Two of these plates face each other on a wheel hub and hold eight slanted rollers between them. Datum: the wheel's axis and mid-plane, in mm.
- The hub's face is 23.5 from the mid-plane. It has a spigot 22 across and 2 long, and four M4 threads on a 31 circle.
- The rollers turn on pins 6 across and 51 long. Each pin's middle is 39 from the axis, in the mid-plane, and the pins are 45° apart.
- Every pin slants at 45° to the axis. The end next to this plate lies 18 from the mid-plane and, seen from outside, 18 clockwise of the pin's middle.
- An M3 bolt through each pin clamps the pin's ends.
- The wheel rolls on a radius of 50. Stay 2 inside it.
- Load on one roller, once a turn: 600 N radially (850 N in hard stops), 140 N along its pin.
- Rollers must come off singly.
- Grit and damp floors. Make 400 a year.

Eight slanted seats in one piece suggest a casting or a milling job, but 400 a year are cheaper as 2 mm sheet. The plate is laser-cut from S355 and zinc-plated.

A disc 58 mm across carries eight arms. On the clockwise side of each arm a tab is bent inward by 45°, so it stands square to its pin and the M3 bolt clamps it flat against the pin's end. The radial load then lies in the plane of the tab, where thin sheet is stiff. With the floor contact near a roller's end, one tab takes nearly all of it.

The tab's root is loaded once every turn, so a sharp corner there would start a crack. A full 4 mm radius joins the root to the next arm. The tab's outer corners are rounded by 4 mm and stay 2.6 mm inside the rolling circle.

The 22.3 mm centre hole sits on the hub's spigot, and the four screws only clamp.

The model, in CadQuery:

```python
"""Left wheel plate. z = 0 is the hub's face, 23.5 from the wheel's mid-plane, and +z points outward."""

import math
import cadquery as cq


def sin(degrees):
    return math.sin(math.radians(degrees))


def cos(degrees):
    return math.cos(math.radians(degrees))


def tan(degrees):
    return math.tan(math.radians(degrees))


def setback(angle, t):
    """From a bend's outer corner to where the sheet is flat; every inside radius is one thickness."""
    return 2 * t * tan(angle / 2)


THIN = 2
CLEAR = {2.5: 2.9, 3: 3.4, 4: 4.5, 5: 5.5, 6: 6.6, 8: 9}
ROLLERS, ROLLER_CIRCLE, ROLLER_ANGLE = 8, 39, 45
PIN_L = 51
PIN_BORE = 3.2
HUB_HALF = 23.5
HUB_SPIGOT = 22
HUB_PCD = 31
PLATE_R, TAB_ROOT, TAB_R, TAB_RELIEF = 29, 30, 4, 4


def holes(places, d, reach=12):
    return places.circle(d / 2).extrude(reach, both=True)


def make_right_wheel_plate():
    """Each tab stands square to a roller's pin; a full round joins it to the next arm."""
    to_hole = HUB_HALF / sin(ROLLER_ANGLE) - PIN_L / 2
    inner = setback(ROLLER_ANGLE, THIN) / 2
    fold, rim, root = (PIN_L / 2 - to_hole) * cos(ROLLER_ANGLE) - inner, ROLLER_CIRCLE + TAB_R, ROLLER_CIRCLE - TAB_ROOT

    arm = (
        cq.Workplane("XY")
        .polyline([(PLATE_R - 6, -9), (rim, 0), (rim, fold), (PLATE_R - 6, fold)])
        .close()
        .extrude(THIN)
    )
    bend = (
        cq.Workplane("XZ", origin=(0, fold, 0))
        .moveTo(TAB_ROOT, 0)
        .rect(rim - TAB_ROOT, THIN, centered=False)
        .revolve(ROLLER_ANGLE, (0, -THIN), (-1, -THIN))
    )
    flange = cq.Plane(
        origin=(TAB_ROOT, fold + THIN * sin(ROLLER_ANGLE), THIN * cos(ROLLER_ANGLE) - THIN),
        xDir=(1, 0, 0),
        normal=(0, sin(ROLLER_ANGLE), cos(ROLLER_ANGLE)),
    )
    tab = (
        cq.Workplane(flange)
        .rect(rim - TAB_ROOT, to_hole - inner + TAB_R, centered=False)
        .moveTo(root, to_hole - inner)
        .circle(PIN_BORE / 2)
        .extrude(THIN)
        .edges("|(0,1,1)")
        .edges(">Y")
        .fillet(TAB_R)
    )
    arm = arm.union(bend).union(tab)

    plate = cq.Workplane("XY").circle(PLATE_R).extrude(THIN)
    for k in range(ROLLERS):
        plate = plate.union(arm.rotate((0, 0, 0), (0, 0, 1), 360 * k / ROLLERS))

    relief_x = TAB_ROOT - TAB_RELIEF
    reliefs = cq.Workplane("XY").polarArray(
        math.hypot(relief_x, fold), math.degrees(math.atan2(fold, relief_x)), 360, ROLLERS
    )
    return (
        plate.cut(holes(reliefs, 2 * TAB_RELIEF))
        .cut(holes(cq.Workplane("XY"), HUB_SPIGOT + 0.3))
        .cut(holes(cq.Workplane("XY").polarArray(HUB_PCD / 2, 45, 360, 4), CLEAR[4]))
    )


def make_left_wheel_plate():
    return make_right_wheel_plate().mirror("XZ")


result = make_left_wheel_plate()
```
